Background: a serving robot's head stands on a short post above its shoulder bar. The bar is a 40 × 40 × 2 mm square steel tube.

Requirements, from the middle of the bar's top face:
- bridge the 91 mm from there to the underside of a flat steel plate, and be welded to both;
- carry a 1.5 kg head and a push of 50 N at its middle, 236 mm up;
- leave room for a cable plug whose front face is 22 mm behind the axis;
- keep clear of a screwdriver that passes at 16 mm aside and 37 mm ahead or behind;
- keep post and weld clear of a 9 mm hole in the plate, centred 26 mm behind the axis, which takes the cable's grommet;
- the frame is powder-coated after welding, and a 9 mm vent in the bar's top opens under the post;
- 200 a year.

Strength hardly matters here: 50 N × 0.236 m is 11.8 N m. What matters is a square, easy weld at both ends and room for the plug behind.

A piece of the bar's own 40 × 40 × 2 mm tube, in S235, does both, though the weld needs care in two places. It is as wide as the bar and gives the plate a broad footing. Its rear face is 20 mm from the axis, so 2 mm remain to the plug, and the screwdriver passes well outside. The stress is about 3.4 MPa, so the size follows from the weld and the stock at hand.

At the foot, the left and right walls stand on the bar's flat and take plain fillets. The front and rear walls stand over its rounded edges, of 4 mm radius, where the gap grows from 0.5 mm at the wall's inner face to 4 mm at its outer face; these two grooves are filled with weld. Under the plate, the grommet's hole begins 1.5 mm behind the post, so the middle 16 mm of the rear face stays unwelded there.

Being hollow and open at the foot, it breathes through the bar's vent when the frame is heated for coating. It needs two square saw cuts, 91 mm apart, and no drilling.

CAD program (build123d, mm):

```python
"""Neck post."""

from build123d import *

COLLAR_Z = 1284
SHOULDER_Z = 1170
DECK_T = 3
TUBE = 40
TUBE_WALL = 2
POST_Z, POST_TOP = SHOULDER_Z + TUBE / 2, COLLAR_Z - DECK_T
CUT = Mode.SUBTRACT


def square_tube(long):
    with BuildPart() as p:
        with BuildSketch():
            RectangleRounded(TUBE, TUBE, 2 * TUBE_WALL)
            RectangleRounded(TUBE - 2 * TUBE_WALL, TUBE - 2 * TUBE_WALL, TUBE_WALL, mode=CUT)
        extrude(amount=long)
    return p.part


with BuildPart() as p:
    add(square_tube(POST_TOP - POST_Z))

result = p.part
```
